Steel cables of 0.6 mm open a patient's left hand, and this piece guides them over its back. From the wrist centre (x to the fingers, y to the little finger, z up, mm):
- Palm: at x 17, y -33 to 37, top 22; at x 69, y -37 to 47, top 21. Felt 2 thick between.
- Knuckle axes: (74, -25, 3.5), (77, -1.5, 6), (75, 20, 4), (69, 38.5, 3). Thumb joint: (37, -34, -15); the thumb lifts 57°.
- Four finger cables come from about (-29, -12, 62), the thumb's from (-20, -66, 25). They slide at up to 8 N each, in PTFE tube 2 outside, flared at both ends to a 6 radius.
- The wrist cable comes from (-21, -2, 55), is fastened here and pulls 80 N. Its 26 stroke must lift the hand 25° or more.
- A 12 wide strap passes at x 62, y 5, turned 7° about z: it meets this piece at about x 68 on the thumb's side and x 56 on the little finger's.

Twenty a year, all different.

Two heights decide this piece: the cables' height over the knuckles and over the wrist. It is printed in PA12 powder, since each follows another hand and its guides point in many directions.

A 3 mm shell covers the back of the hand and reaches round the thumb's root. A slot of 20 x 2 mm at the root of that wing lets it give. The front of the wing is hollowed so that the thumb can lift.

A cross bar 51 mm wide and 5 mm thick spreads the finger cables 14.5 mm apart. Four posts, 12 mm long, then carry them 25 to 27 mm above the knuckle axes. The guides have flared seats that back the PTFE tube to its ends.

The wrist cable's eye stands on the bar, 54 mm from the wrist's axis. The cable's lever can't be longer than that, so the hand lifts by at least 26 / 54 rad = 28°. Its root sees 80 x 4 / (10 x 5² / 6) = 8 MPa. The cable's tail passes through the bar's foot to a screw boss; a second boss holds a long tail.

CAD program (build123d, mm):

```python
"""Hand plate. The shell on the back of the hand and round the thumb's root, with all the rope guides."""

import math
from functools import cache
from build123d import *

PALM_ROWS = [(0, -31, 31, -23, 23, 2.1), (17, -33, 37, -23, 22, 2.5), (35, -34, 43, -23, 22, 2.9), (52, -36, 46, -22, 22, 3),
             (69, -37, 47, -18, 21, 3), (86, -37, 47, -13, 19, 3)]
THENAR_ROOT, THENAR_R = (12, -19, -7), 17  # the ball of the thumb
DIGITS = {
    "Index": ((74, -25, 3.5), 11.5, 15, -11, 19, 0, 42, 17, "Large"),
    "Middle": ((77, -1.5, 6), 11.5, 14.5, -8, 26, -20, 50, 20, "Large"),
    "Ring": ((75, 20, 4), 9.5, 15, -7, 27, -8, 44, 15, "Medium"),
    "Little": ((69, 38.5, 3), 8.5, 11.5, -4, 14, -3, 28, 21, "Small"),
    "Thumb": ((37, -34, -15), 12.5, 12.5, -17, 30, 64, 31, -5, "Thumb"),
}
FINGERS = ("Index", "Middle", "Ring", "Little")
LINER = 2  # orthopaedic felt between skin and shell
WALL = 3
SHELL = LINER + WALL
SLOT_W, SLOT_PLAY = 3, 2
STRAPS = {
    "Rear strap": (Pos(-172, 0, -18), 18, 0, (5, 6.5), 40, (10.5, 26)),
    "Middle strap": (Pos(-79, -3, -20) * Rot(-13, -9, 0) * Rot(0, 180, 0), 20, 5.6, (7.5, 9), 30, None),
    "Wrist strap": (Pos(-31, 0, 2), 25, 0, (5.5, 6), 35, None),
    "Hand strap": (Pos(62, 5, -3) * Rot(0, 0, 7), 12, 0, (8, 9.5), 32, (32, 19)),
}
HAND_FRONT = [(74, -11), (74, 6), (84, 20), (84, 40), (10, 40)]
HAND_SIDES = {1: [(10, -19), (25, -19), (31, -2), (44, -3), (54, -11), (79, -11), *HAND_FRONT[1:]], -1: [(10, -11), *HAND_FRONT]}  # thumb side
HAND_PLAN = [(0, -70), (80, -70), (76, -30), (80, -5), (79, 20), (69, 60), (0, 60)]
HAND_SLOT, HAND_SLOT_SIZE = Pos(23, -30, 17) * Rot(48, 0, 0) * Rot(0, 0, -31), (20, 2)  # it lets the thumb's wing give
BAR_X, BAR_T, BAR_W, BAR_TOP = 28.5, 5, 51, 42
BAR_HOLE_Z, BAR_PITCH = 37, 14.5
EYE_Y, EYE_W, EYE_TOP, EYE_HOLE_Z = 2, 10, 49, 46
TAIL_HOLE = Pos(BAR_X, -5, 29.5)  # the wrist rope's tail comes through the bar's foot to its clamp screw
TAIL_SEAT, TAIL_BOSS_D = Pos(39.5, -17, 27.4) * Rot(7, 0, 0), 8
SPARE_SEAT = Pos(45, 24, 28.4) * Rot(-6, 0, 0)  # a second screw and washer, which hold the end of a tail that is left long
POSTS = {"Index": (75, -31, 29), "Middle": (77, -8, 32.5), "Ring": (76, 14, 31), "Little": (73, 35, 28)}  # where the rope leaves
POST_L, POST_T, POST_FOOT, POST_OVER = 12, 6.5, 10, 4.5
THUMB_GUIDE = Pos(24, -50, -6) * Rot(0, 0, -4) * Rot(0, 28, 0) * Rot(85, 0, 0)
GUIDE_L = 14
THUMB_MID_SWING, THUMB_ROOM = 12, [(0, 13.3, 14), (36, 13.3, 31)]  # along the thumb, half width, half height
GUIDE_D = 1.6
LOOP_PITCH = 4
BUSH_D, BUSH_BORE, BUSH_PLAY, FLARE_R = 2, 1, 0.05, 6
BUSH_SIZES = {"Bar": (BAR_T + 1, 30, 25), "Post": (POST_L, 23, 35), "Thumb": (GUIDE_L, 40, 40)}  # length, and the turn that the rear and the front trumpet take
BAR_AIMS = {"Index": (-20, 14), "Middle": (-3, 10), "Ring": (19, 12), "Little": (31, 14)}
POST_AIM, THUMB_AIM = 10, -10
INSERT_L = 4
LOW, HIGH = (Align.CENTER, Align.CENTER, Align.MIN), (Align.CENTER, Align.CENTER, Align.MAX)
FAR = 120  # beyond any piece
ALL = (-FAR, FAR)


def about(middle, width):
    return middle - width / 2, middle + width / 2


def block(x, y, z, mode=Mode.ADD):
    """A box between these limits, in the part that is being built."""
    with Locations((x[0], y[0], z[0])):
        Box(x[1] - x[0], y[1] - y[0], z[1] - z[0], align=Align.MIN, mode=mode)


def outline(points, radius):
    """A polygon with round corners."""
    with BuildSketch() as shape:
        Polygon(*points, align=None)
        fillet(shape.vertices(), radius)
    return shape.sketch


def section(x, y0, y1, z0, z1, n, grow, rise):
    """One section of the limb, grown by an offset, and by a further rise at its top."""
    y, z, half, edges = (y0 + y1) / 2, (z0 + z1) / 2, (y1 - y0) / 2 + grow, []
    turns = [k * math.pi / 10 for k in range(11)]
    full = [(abs(math.cos(t)) ** n + abs(math.sin(t)) ** n) ** (-1 / n) for t in turns]
    for high in ((z1 - z0) / 2 + grow + rise, -(z1 - z0) / 2 - grow):
        points = [Vector(x, y + half * r * math.cos(t), z + high * r * math.sin(t)) for t, r in zip(turns, full)]
        edges.append(Edge.make_spline(points, [Vector(0, 0, high), Vector(0, 0, -high)], parameters=turns, scale=False))
    return Wire(edges)


def limb(rows, grow=0, rise=0):
    return Solid.make_loft([section(*row, grow, rise) for row in rows])


@cache
def hand_skin(grow=0, rise=0):
    return limb(PALM_ROWS, grow, rise)


def capsule(r0, r1, length):
    """Two balls on x and the cone that touches both."""
    lean = math.asin((r0 - r1) / length)
    a, b = (r0 * math.sin(lean), r0 * math.cos(lean)), (length + r1 * math.sin(lean), r1 * math.cos(lean))
    with BuildPart() as part:
        with BuildSketch():
            with BuildLine():
                RadiusArc((-r0, 0), a, r0)
                Line(a, b)
                RadiusArc(b, (length + r1, 0), r1)
                Line((length + r1, 0), (-r0, 0))
            make_face()
        revolve(axis=Axis.X)
    return part.part


def thenar(grow=0):
    knuckle, _, radius = DIGITS["Thumb"][:3]
    way = Vector(knuckle) - Vector(THENAR_ROOT)
    return Plane(THENAR_ROOT, x_dir=way, z_dir=way.cross(Vector(0, 0, 1))) * capsule(THENAR_R + grow, radius + 1 + grow, way.length)


def knuckle_frame(name):
    """The first segment of a digit in the hand; it bends about its y."""
    knuckle, _, _, spread, bend, roll = DIGITS[name][:6]
    return Pos(knuckle) * Rot(0, 0, spread) * Rot(0, bend, 0) * Rot(roll if name == "Thumb" else 0, 0, 0)


def bar_hole(name):
    return Vector(BAR_X, (FINGERS.index(name) - 1.5) * BAR_PITCH, BAR_HOLE_Z)


def post_frame(name):
    """The middle of a knuckle post, near its bore; x lies along the post."""
    way = Vector(POSTS[name]) - bar_hole(name)
    return Pos(POSTS[name]) * Rot(0, 0, math.degrees(math.atan2(way.Y, way.X)) / 2) * Rot(0, 12, 0) * Pos(-POST_L / 2, 0, 0)


def aimed(mouth, spread, fall, length):
    """The middle of a bore that ends in this mouth."""
    return mouth * Rot(0, 0, spread) * Rot(0, fall, 0) * Pos(-length / 2, 0, 0)


def bushed_guides(name):
    """The middle and kind of each bush that a digit's rope slides through on the hand plate."""
    if name == "Thumb":
        return [(aimed(THUMB_GUIDE * Pos(GUIDE_L / 2, 0, 0), 0, THUMB_AIM, GUIDE_L), "Thumb")]
    through_bar = BAR_T / math.prod(math.cos(math.radians(angle)) for angle in BAR_AIMS[name])
    return [(aimed(Pos(bar_hole(name)) * Pos(BAR_T / 2, 0, 0), *BAR_AIMS[name], through_bar), "Bar"),
            (aimed(post_frame(name) * Pos(POST_L / 2, 0, 0), 0, POST_AIM, POST_L), "Post")]


def bush_throat(kind):
    """From and to, along a bush, where it is straight."""
    length, rear, front = BUSH_SIZES[kind]
    return FLARE_R * math.sin(math.radians(rear)) - length / 2, length / 2 - FLARE_R * math.sin(math.radians(front))


def trumpets(kind, depth):
    """The line along a bush at this depth under its bore's face."""
    (start, end), (_, rear, front) = bush_throat(kind), BUSH_SIZES[kind]
    centre, radius = BUSH_BORE / 2 + FLARE_R, FLARE_R - depth
    with BuildLine() as line:
        CenterArc((start, centre), radius, 270 - rear, rear)
        Line((start, centre - radius), (end, centre - radius))
        CenterArc((end, centre), radius, 270, front)
    return line.wire()


def bush_seat(kind):
    """It backs the tube from mouth to mouth, and runs out in two slight cones."""
    wall, run_out = trumpets(kind, (BUSH_D - BUSH_BORE) / 2 + BUSH_PLAY), 2.5
    rear, front = wall @ 0, wall @ 1
    with BuildPart() as seat:
        with BuildSketch():
            with BuildLine():
                add(wall)
                Polyline(front, front + (run_out, 0.4), (front.X + run_out, 0), (rear.X - run_out, 0), rear + (-run_out, 0.4), rear)
            make_face()
        revolve(axis=Axis.X)
    return seat.part


def guide_bore(frame, length, d=GUIDE_D):
    """A rope's bore along x, centred on the frame, with flared mouths."""
    with Locations(frame * Rot(0, 90, 0)):
        Cylinder(d / 2, length + 2, mode=Mode.SUBTRACT)
        with Locations(Pos(0, 0, length / 2 - 0.5), Rot(180, 0, 0) * Pos(0, 0, length / 2 - 0.5)):
            Cone(d / 2, d / 2 + 0.6, 1, align=LOW, mode=Mode.SUBTRACT)


def insert_holes(seats, thread):
    """Holes for heat-set inserts, with room for the screw's tip and a lead-in."""
    with Locations(*seats):
        Cylinder((thread + 1) / 2, INSERT_L + 1.2, align=HIGH, mode=Mode.SUBTRACT)
        Cone((thread + 1) / 2, (thread + 1) / 2 + 0.3, 0.3, align=HIGH, mode=Mode.SUBTRACT)


def strap_slots(name):
    frame, width = STRAPS[name][:2]
    with Locations(frame):
        block(about(0, width + SLOT_PLAY), ALL, (0, SLOT_W), Mode.SUBTRACT)


with BuildPart() as sides:
    for way, corners in HAND_SIDES.items():
        with BuildSketch(Plane.XZ):
            add(outline(corners, 5))
        extrude(amount=FAR, dir=(0, -way, 0))
with BuildPart() as plate:
    add(hand_skin(SHELL))
    add(thenar(SHELL))
    add(sides.part, mode=Mode.INTERSECT)
    with BuildSketch():
        add(outline(HAND_PLAN, 20))
    extrude(amount=FAR, both=True, mode=Mode.INTERSECT)
    with BuildSketch(Plane.YZ.offset(BAR_X)):  # guide bar, with the eye for the wrist rope
        with Locations((0, BAR_TOP)):
            RectangleRounded(BAR_W, 30, 2, align=(Align.CENTER, Align.MAX))
        with Locations((EYE_Y, EYE_TOP)):
            RectangleRounded(EYE_W, 12, 2, align=(Align.CENTER, Align.MAX))
    extrude(amount=BAR_T / 2, both=True)
    with BuildSketch(*[Plane(post_frame(name) * Plane.YZ.location) for name in FINGERS]):  # knuckle posts
        add(outline([(POST_T / 2, POST_OVER), (-POST_T / 2, POST_OVER), (-POST_FOOT / 2, POST_OVER - 20), (POST_FOOT / 2, POST_OVER - 20)], 2.5))
    extrude(amount=POST_L / 2, both=True)
    with BuildSketch(Plane(THUMB_GUIDE * Plane.YZ.location)):
        add(outline([(-4, 3.5), (-6, -18), (16, -18), (3.5, 3.5)], 2))
    extrude(amount=GUIDE_L / 2, both=True)
    with Locations(TAIL_SEAT, SPARE_SEAT):
        Cylinder(TAIL_BOSS_D / 2, INSERT_L, align=HIGH)
    with BuildSketch(Plane(HAND_SLOT)):
        SlotOverall(*HAND_SLOT_SIZE)
    extrude(amount=2 * WALL, both=True, mode=Mode.SUBTRACT)
    add(hand_skin(LINER), mode=Mode.SUBTRACT)
    add(thenar(LINER), mode=Mode.SUBTRACT)
    swing = knuckle_frame("Thumb") * Rot(0, -THUMB_MID_SWING, 0)  # room for the thumb to lift
    for x, wide, high in THUMB_ROOM:
        with BuildSketch(Plane(swing * Plane.YZ.offset(x).location)):
            Ellipse(wide, high)
    loft(mode=Mode.SUBTRACT)
    for frame in [TAIL_HOLE] + [Pos(BAR_X, y, EYE_HOLE_Z) for y in about(EYE_Y, LOOP_PITCH)]:
        guide_bore(frame, BAR_T)
    add([frame * bush_seat(kind) for name in DIGITS for frame, kind in bushed_guides(name)], mode=Mode.SUBTRACT)
    insert_holes([TAIL_SEAT, SPARE_SEAT], 2.5)
    strap_slots("Hand strap")

result = plate.part
```
